The motor of a small steering servo needs a pinion, 100,000 a year, to drive a nylon wheel of 43 teeth (module 0.3, 20°, profile shift −0.75, 13.16 mm over the tips) 7.65 mm away at 8:43. Measured from the motor's face, the shaft is 1 mm thick with a straight knurl of 1.09 mm over its crests and ends at 2.35 mm, the motor's nose ends at 0.6 mm, and the wheel's teeth lie between 1.0 and 2.0 mm but can rise by 0.2 mm; motor and pinion are pushed together through a 4.02 mm hole, and a fixed roof stands at 2.6 mm. It runs at 18,000 rpm in both directions and passes 2.8 mN·m at stall.

With 8 teeth at module 0.3 there is little more than 0.4 mm between the bore and the tooth roots, and the knurl presses outward on it all its life. A plastic pinion could creep or split there, so this one is free-cutting brass. The tooth load is small: 2.8 mN·m / 1.2 mm = 2.3 N.

The blank is turned and drilled from bar in one chucking, then hobbed on its bore, so that the teeth run true to the shaft. A profile shift of +0.45 thickens the roots and reduces the undercut that so few teeth would have. The tips come to 3.22 mm, which passes the 4.02 mm hole.

It is 1.6 mm wide, from 0.75 to 2.35 mm above the motor. Less a 0.15 mm chamfer at each end, that still covers the wheel's full width when the wheel rises. Tumbling takes off the burrs.

The model, in FreeCAD:

```python
"""Motor pinion. Z = 0 is its lower end, 0.75 mm above the motor's face."""

import math
import FreeCAD as App
import Part
from FreeCAD import Vector

STAGES = [(0.3, 20, (8, 0.45, 3.22, 2.2), (43, -0.75, 13.16, 12.28)),
          (0.3, 20, (8, 0.4, 3.2, 2.18), (43, -0.65, 13.18, 12.32)),
          (0.45, 25, (8, 0.22, 4.56, 3.16), (27, -0.8, 12.3, 11.1)),
          (0.6, 20, (11, -0.2, 7.7, 6.1), (21, -0.1, 13.22, 11.78))]
PINION_W = 1.6
PINION_BORE = 1
PINION_CHAMFER = 0.15


def spline(points):
    curve = Part.BSplineCurve()
    curve.interpolate(points)
    return curve.toShape()


def tangent_arc(start, tangent, end):
    """Arc from start to end that leaves start along the unit vector tangent."""
    chord = end - start
    length = chord.Length
    along = chord * (1 / length)
    middle = start + (tangent + along) * (length / 2 / (1 + tangent.dot(along)))
    return Part.Arc(start, middle, end).toShape()


def gear_outline(z, module, pressure_angle, teeth, shift, tip_d, form_d):
    """Involute teeth whose flanks run without a notch into fully round roots; the first tooth points along +X."""
    alpha, step = math.radians(pressure_angle), 2 * math.pi / teeth
    base_r = module * teeth / 2 * math.cos(alpha)

    def involute(angle):
        return math.tan(angle) - angle

    def half_tooth(r):
        return (math.pi / 2 + 2 * shift * math.tan(alpha)) / teeth + involute(alpha) - involute(math.acos(min(base_r / r, 1)))

    def polar(r, angle):
        return Vector(r * math.cos(angle), r * math.sin(angle), z)

    flank = [(form_d + (tip_d - form_d) * part) / 2 for part in (0, 0.1, 0.25, 0.45, 0.7, 1)]
    rising, falling = (spline([polar(r, side * half_tooth(r)) for r in flank[::-side]]) for side in (-1, 1))
    tip_angle, form_angle = half_tooth(tip_d / 2), half_tooth(form_d / 2)
    tip = Part.Arc(polar(tip_d / 2, -tip_angle), polar(tip_d / 2, 0), polar(tip_d / 2, tip_angle)).toShape()
    root = tangent_arc(polar(form_d / 2, form_angle), falling.tangentAt(falling.LastParameter), polar(form_d / 2, step - form_angle))
    return Part.Face(Part.Wire([edge.rotated(Vector(0, 0, 0), Vector(0, 0, 1), 360 * k / teeth)
                                for k in range(teeth) for edge in (rising, tip, falling, root)]))


def pinion_outline(stage, z):
    module, pressure_angle, pinion, _ = STAGES[stage]
    return gear_outline(z, module, pressure_angle, *pinion)


teeth, tip_d = STAGES[0][2][0], STAGES[0][2][2]
pinion = pinion_outline(0, 0).extrude(Vector(0, 0, PINION_W))
for z, inward in ((0, 1), (PINION_W, -1)):
    corners = [Vector(tip_d / 2 - PINION_CHAMFER, 0, z),
               Vector(tip_d / 2 + PINION_CHAMFER, 0, z),
               Vector(tip_d / 2 + PINION_CHAMFER, 0, z + inward * 2 * PINION_CHAMFER)]
    ring = Part.Face(Part.makePolygon(corners + corners[:1])).revolve(Vector(0, 0, 0), Vector(0, 0, 1), 360)
    # the ring's seam lies in a tooth gap, so each tooth gets its chamfer in one face
    pinion = pinion.cut(ring.rotated(Vector(0, 0, 0), Vector(0, 0, 1), 180 / teeth))
pinion = pinion.cut(Part.makeCylinder(PINION_BORE / 2, PINION_W))

result = pinion
Part.show(result)
```
